Design the upper jaw of a prosthetic gripper, 150 a year. Coordinates start at its pivot, with x toward the elbow. There it turns through 26 degrees on a pressed-in bush of 10 mm outside diameter, between two plates whose washers leave 9 mm. A link 3.8 mm thick works it through a 5 mm pin at (-11.5, -14), running in the jaw's middle plane with the pin held on both sides. The jaw ends in a bonded rubber tip that meets the other jaw at (-53.5, -86); the rubber takes up the last 20 mm. An accidental 133 N at the tip, forcing the jaw open, makes 12.5 N m at the pivot and 690 N in the link. It is handled daily, so edges must be kind to hands and clothes.

The jaw is a bent lever that must be light and stiff, at a volume where no die pays. It is milled from 20 mm plate of 7075-T6 in two set-ups and anodised.

The body is 15 mm thick with edges rounded by 3 mm. Round the pivot it thins to 8.8 mm, which leaves 0.2 mm of play between the washers.

The link runs in a slot 4 mm wide, cut from the edge by a 32 mm disc cutter, so the pin is held on both sides. The slot stops 2.3 mm short of the bush's seat. Both cuts come after the 3 mm rounding and would leave square edges, some of them where hands and clothes reach. So the edges of the thinned part, of the step up to the full 15 mm and of the slot's mouth are broken by 0.5 mm. Only the step's ends, where it runs down over the rounding, and the upright edge where it turns a corner near the hub are drawn square; a file breaks them by the same 0.5 mm before the jaw is anodised.

At the end a tang 7 mm wide, 7 mm thick and 8 mm long carries the rubber. It is kept short so that the tip can give. The 133 N makes 0.84 N m at its root, or 15 MPa in bending, and 1.6 mm hollows ease the corners. A shallow flute, 1.3 mm deep, runs along each face.

CAD program (CadQuery, mm):

```python
"""Finger. The origin is the wrist's centre; the jaw's pivot lies at (-56, 10.5)."""

import math
import cadquery as cq


def toward(point, length, angle):
    """The point that lies length away from point, at angle from +x."""
    return (point[0] + length * math.cos(math.radians(angle)), point[1] + length * math.sin(math.radians(angle)))


def heading(a, b):
    return math.degrees(math.atan2(b[1] - a[1], b[0] - a[0]))


FINGER_PIVOT = (-56, 10.5)
FINGER_PIN = (-67.5, -3.5)
PINCH, PINCH_ANGLE, PAD_R, PAD_PRESS = (-109.5, -75.5), 36, 3.5, 0.2  # where the tips meet; held shut, each is pressed in so far
LEAD_IN = 0.3
EAR_R = 7
PLATE_NOSE = (-47.5, 5.5, 15)
JAW_T, JAW_EDGE, HUB_T, HUB_R, EAR_ROOM = 15, 3, 8.8, 7.5, 7.8
FORK_W, TANG_T, TANG_ROOT_R = 4, 7, 1.6
FLUTE_BALL, FLUTE_DEPTH, FLUTE_BEND = 6, 1.3, 12
EDGE_BREAK, OVERRUN = 0.5, 1  # the cuts' edges are broken so far; the bevels run on past the edge, to cut clean
BODY_AT, BODY_W = (-107, -25), 100  # a square round all that keeps the full thickness


def pad(along, side):
    return (*toward(toward(PINCH, along, PINCH_ANGLE), side * (PAD_R - PAD_PRESS), PINCH_ANGLE + 90), PAD_R)


FINGER = [(-57, 13.5, 7), (-102, 36.5, -40), (-96, -25, 14), (-110, -58, 12), (-106.5, -68, 15), pad(-6, 1), pad(6.5, 1),
          (-95.5, -55.5, -10), (-84.5, -25.5, -9), (-73, -7, 8), (-65, -2, 6), (-50.6, -3.9, -7.6), (*FINGER_PIVOT, HUB_R)]
FINGER_FLUTE = [(-77, -1), (-103, -18.5), (-113.5, -52)]
FINGER_SHOULDER = ((-113, -60), 175)  # a point of the face that the tip butts on, and its direction
FINGER_TANG = (7, 8, 0)  # width, length and lean; short, so that the tip can give
FINGER_FORK_AT, FINGER_FORK_D = (-61, -12.3), 32
FINGER_SLOT_END = (-76.68, -15.5)  # where the slot's floor comes out at a square corner
FINGER_THIN_TO = 120  # the finger is thinned round its hub, up to this direction
BUSH_D = 10
LINK_PIN_D = 5


def runs(circles):
    """The straight run from each circle of an outline to the next, as (start, end)."""
    found = []
    for a, b in zip(circles, circles[1:] + circles[:1]):
        way = heading(a, b) - math.degrees(math.asin(round((b[2] - a[2]) / math.dist(a[:2], b[:2]), 12)))
        found.append((toward(a, a[2], way - 90), toward(b, b[2], way - 90)))
    return found


def slab(circles, thickness):
    """A flat shape about z = 0, bounded by straight runs and the arcs between them."""
    straight = runs(circles)
    path = cq.Workplane("XY").moveTo(*straight[0][0])
    for run, circle, after in zip(straight, circles[1:] + circles[:1], straight[1:] + straight[:1]):
        path = path.lineTo(*run[1])
        if circle[2]:
            path = path.tangentArcPoint(after[0], relative=False)
    return path.close().extrude(thickness).translate((0, 0, -thickness / 2))


def bore(d, length, at):
    """The room of a hole along z, about z = 0, with its lead-ins."""
    r, end = d / 2, length / 2
    return (
        cq.Workplane("XZ")
        .polyline([(0, -end), (r + LEAD_IN, -end), (r, -end + LEAD_IN), (r, end - LEAD_IN), (r + LEAD_IN, end), (0, end)])
        .close()
        .revolve(360, (0, 0, 0), (0, 1, 0))
        .translate((*at, 0))
    )


def finger_hub_zone():
    """Where the finger is thin enough to swing between the plates."""
    x, y, r = PLATE_NOSE
    swing = slab([(*FINGER_PIVOT, EAR_ROOM), (x, y, r + EAR_ROOM - EAR_R), (-55.5, -14, 0), (-30, -14, 0), (-30, 20, 0)], 2 * JAW_T)
    back = slab([(*FINGER_PIVOT, 0), (-36, 10, 0), (-36, 32, 0), (*toward(FINGER_PIVOT, 25, FINGER_THIN_TO), 0)], 2 * JAW_T)
    return swing.union(back)


def tip_zone(shoulder):
    """All that lies beyond a jaw's shoulder."""
    at, way = shoulder
    return (
        cq.Workplane("XY")
        .box(36, 30, 2 * JAW_T)
        .rotate((0, 0, 0), (0, 0, 1), way)
        .translate((*toward(at, 15, way + 90), 0))
    )


def tang(circles, shoulder, tongue):
    """The tang that carries a tip; it leaves the shoulder in two hollows."""
    (at, way), (width, length, lean) = shoulder, tongue
    return (
        slab(circles, TANG_T)
        .cut(tip_zone(shoulder))
        .union(slab([(*toward(at, along, way + 90 + lean), width / 2) for along in (-2, length - width / 2)], TANG_T))
        .edges("|Z")
        .sort(lambda edge: (edge.Center() - cq.Vector(*at, 0)).Length)[:2]
        .fillet(TANG_ROOT_R)
        .intersect(tip_zone(shoulder))
    )


def flute(corners):
    """The room of a round-bottomed flute, about z = 0."""
    start, corner, end = corners
    first, last = heading(start, corner), heading(corner, end)
    setback = FLUTE_BEND * math.tan(math.radians(abs(last - first) / 2))
    path = (
        cq.Workplane("XY")
        .moveTo(*start)
        .lineTo(*toward(corner, -setback, first))
        .tangentArcPoint(toward(corner, setback, last), relative=False)
        .lineTo(*end)
        .wire()
    )

    def across(at, way):
        return cq.Workplane(cq.Plane(origin=(*at, 0), xDir=(0, 0, 1), normal=(*toward((0, 0), 1, way), 0)))

    room = across(start, first).circle(FLUTE_BALL / 2).sweep(path)
    for at, way in ((start, first + 180), (end, last)):
        room = room.union(across(at, way).sphere(FLUTE_BALL / 2, angle1=0, angle2=90))
    return room


def bevelled(circles):
    """A flat shape as thick as the hub, about z = 0; what is cut to it has its edges broken."""
    return (
        slab([(x, y, r + OVERRUN) for x, y, r in circles], HUB_T)
        .faces("|Z")
        .edges()
        .chamfer(OVERRUN + EDGE_BREAK)
    )


def kept(circles, hub_zone):
    """What the thinning leaves: the full thickness outside the hub's zone, and the hub's thickness within it."""
    return (
        cq.Workplane("XY")
        .box(BODY_W, BODY_W, JAW_T + 2 * OVERRUN)
        .translate((*BODY_AT, 0))
        .cut(hub_zone)
        .faces("|Z")
        .edges()
        .chamfer(OVERRUN + EDGE_BREAK)  # the step's ends, on the 3 mm rounding, and its upright corner near the hub are left to a file
        .union(bevelled(circles))
    )


def slot_room():
    """The room of the link's slot, with the edges of its mouth broken."""
    width = FORK_W + 2 * OVERRUN
    corner = (  # takes off the square corner
        cq.Workplane("XY")
        .box(2, 2, width)
        .rotate((0, 0, 0), (0, 0, 1), -36)
        .translate((*toward(FINGER_SLOT_END, 1 - EDGE_BREAK * math.sqrt(0.5), -36), 0))
    )
    room = cq.Workplane("XY").cylinder(width, FINGER_FORK_D / 2).translate((*FINGER_FORK_AT, 0)).union(corner)
    for cheek in (1, -1):
        room = room.cut(bevelled(FINGER).translate((0, 0, cheek * (FORK_W + HUB_T) / 2)))
    return room


part = (
    slab(FINGER, JAW_T)
    .faces("|Z")
    .edges()
    .fillet(JAW_EDGE)
    .cut(tip_zone(FINGER_SHOULDER))
    .union(tang(FINGER, FINGER_SHOULDER, FINGER_TANG))
    .intersect(kept(FINGER, finger_hub_zone()))
)
for side in (1, -1):
    part = part.cut(flute(FINGER_FLUTE).translate((0, 0, side * (JAW_T / 2 + FLUTE_BALL / 2 - FLUTE_DEPTH))))

result = (
    part
    .cut(bore(BUSH_D, HUB_T, FINGER_PIVOT))
    .cut(slot_room())
    .cut(bore(LINK_PIN_D, JAW_T, FINGER_PIN))
)
```
